The two side cheeks of a removable jack need a tie across their rear, which must also close the back and come off quickly, because two hose fittings behind it are reached with a spanner. From the jack's middle plane and the floor datum, the cheeks' rear faces lie at x = −194 mm, between 62 and 82 mm to each side; a valve inside reaches back to x = −193, guard blocks sit above z = 182 and the foot's top is at z = 41. The frame stands at x = −202 when the jack is parked, and the upper part must stay within 76 mm of the middle to pass a neighbour. Loads are only handling and racking; 60 a year.

There are 8 mm between the cheeks and the frame, so the tie is a flat 6 mm plate and leaves 2 mm behind it. It is milled from 7075, which is light on a jack that is lifted out by hand tackle, and anodised.

It measures 152 x 140 mm and ends 0.5 mm above the level of the foot's top and 0.5 mm below the guards, so it can be taken off alone. A full plate also braces the cheeks against racking, which two bars would do less well.

Four M6 countersunk screws, 69 mm to each side at z = 100 and 160, go 10 mm into the cheeks. Their heads must be flush because the frame is so close. The cost is a thin edge: the 13.4 mm countersinks leave only 0.3 mm to the plate's side.

The model, in build123d:

```python
"""Jack back. With it off, a spanner reaches the two hose fittings.

The jack's middle plane lies at y = 133.5, and the floor at z = 0.
"""

from math import radians, tan
from build123d import *

SIDE_IN = 219
SLOT_Y = 48
JACK_Y = (SLOT_Y + SIDE_IN) / 2
FACE_HALF = 76
EDGE_V = 69
JACK_BACK = -200
BASE_BACK = -194
FOOT_TOP = 41
BASE_TOP = 182
X = Vector(1, 0, 0)
Y = Vector(0, 1, 0)
SIDES = {1: "left", -1: "right"}
CUT = Mode.SUBTRACT


def outline(*corners):
    """A polygon; a corner with a third number is rounded by that radius."""
    with BuildSketch() as sketch:
        Polygon(*[corner[:2] for corner in corners], align=None)
        for u, v, *radius in corners:
            if radius and radius[0]:
                fillet(sketch.vertices().sort_by_distance((u, v, 0))[0], radius[0])
    return sketch.sketch


def oblong(u0, u1, v0, v1, radius=0):
    return outline((u0, v0, radius), (u1, v0, radius), (u1, v1, radius), (u0, v1, radius))


def slab(across, start, end, sketch, mode=Mode.ADD):
    """Extrudes a sketch across "x" (drawn in y, z), "y" (in x, z), "z" (in x, y) or a plane."""
    plane = {"x": Plane.YZ, "y": Plane.XZ, "z": Plane.XY}[across] if isinstance(across, str) else across
    way = Y if plane is not across and across == "y" else plane.z_dir
    extrude(Pos(way * start) * plane.location * sketch, end - start, dir=way, mode=mode)


def spun(*profile):
    """A solid of revolution about z, from (diameter, z) corners."""
    return Solid.revolve((Plane.XZ * outline(*[(d / 2, *rest) for d, *rest in profile])).face(), 360, Axis.Z)


def rod(d, z0, z1, bore=0, lead=0):
    """A cylinder or tube along z, with lead-in chamfers outside."""
    wall = [(d - 2 * lead, z0), (d, z0 + lead), (d, z1 - lead), (d - 2 * lead, z1)] if lead else [(d, z0), (d, z1)]
    return spun((bore, z0), *wall, (bore, z1))


def facing(point, way, across=None):
    return Plane(point, x_dir=across, z_dir=way).location


def sink(places, cutter):
    add([place * cutter for place in places], mode=CUT)


def drill_point(d, depth):
    return [(d, -depth), (0, -depth - d / 2 / tan(radians(70)))]


def tapped_hole(d, pitch, depth):
    core = round(d - pitch, 1)
    return spun((0, 0), (d, 0), (d, -depth), (core, -depth), *drill_point(core, depth + 2 * pitch))


PITCH = {3: 0.5, 4: 0.7, 5: 0.8, 6: 1, 8: 1.25, 10: 1.5}
CLEARANCE = {2.9: 3.4, 3: 3.4, 4: 4.5, 5: 5.5, 6: 6.6, 8: 9, 10: 11}
COUNTERBORE = {3: 6.5, 4: 8, 5: 10, 6: 11, 8: 15, 10: 18}
CLINCH = {3: (4.2, 6.3, 1.5), 4: (5.4, 7.9, 2)}  # shank, body, height
SUNK = "Countersunk screw"
TAPPING = "Tapping screw"


class Screws:
    """A row of like screws. Each place is a head's seat, with z pointing out of the work."""

    def __init__(self, kind, d, length, way, points):
        self.kind, self.d, self.length, self.way = kind, d, length, Vector(way)
        self.places = [facing(point, way) for point in points]
        self.name = f"{kind} {'' if kind == TAPPING else 'M'}{d}x{length}"

    def clear(self, head=0, wide=False):
        """Cuts the clearance holes, with their countersinks, or with counterbores of the depth `head`.

        Wide holes take up the tolerance of bent sheet, and let it slide when the frame flexes.
        """
        hole, depth = CLEARANCE[self.d + wide], self.length
        if self.kind == SUNK:
            mouth = [(0, 0), (2.24 * self.d, 0), (hole, (hole - 2.24 * self.d) / 2)]
        elif head:
            mouth = [(0, head), (COUNTERBORE[self.d], head), (COUNTERBORE[self.d], 0), (hole, 0)]
        else:
            mouth = [(0, 0), (hole, 0)]
        sink(self.places, spun(*mouth, (hole, -depth), (0, -depth)))

    def tap(self, through=0):
        """Cuts the tapped holes: blind, or through to that distance from the seat."""
        pitch = PITCH[self.d]
        sink(self.places, rod(self.d, -through, 0) if through else tapped_hole(self.d, pitch, self.length + 1.6 * pitch))

    def clinch(self):
        """Cuts the holes for self-clinching nuts."""
        sink(self.places, rod(CLINCH[self.d][0], -self.length, 0))

    def threads(self, grip):
        """The tapped holes of a bought unit that lies `grip` under the heads."""
        ends = [[tuple(place.position - self.way * far) for far in (grip, self.length + 1.6 * PITCH[self.d])] for place in self.places]
        return [{"male": False, "d": self.d, "pitch": PITCH[self.d], "from": a, "to": b} for a, b in ends]


BACK_SCREWS = Screws(SUNK, 6, 16, -X, [(JACK_BACK, JACK_Y + s * EDGE_V, z) for s in SIDES for z in (100, 160)])

with BuildPart() as back:
    slab("x", JACK_BACK, BASE_BACK, oblong(JACK_Y - FACE_HALF, JACK_Y + FACE_HALF, FOOT_TOP + 0.5, BASE_TOP - 0.5, 1))
    BACK_SCREWS.clear()

result = back.part
```
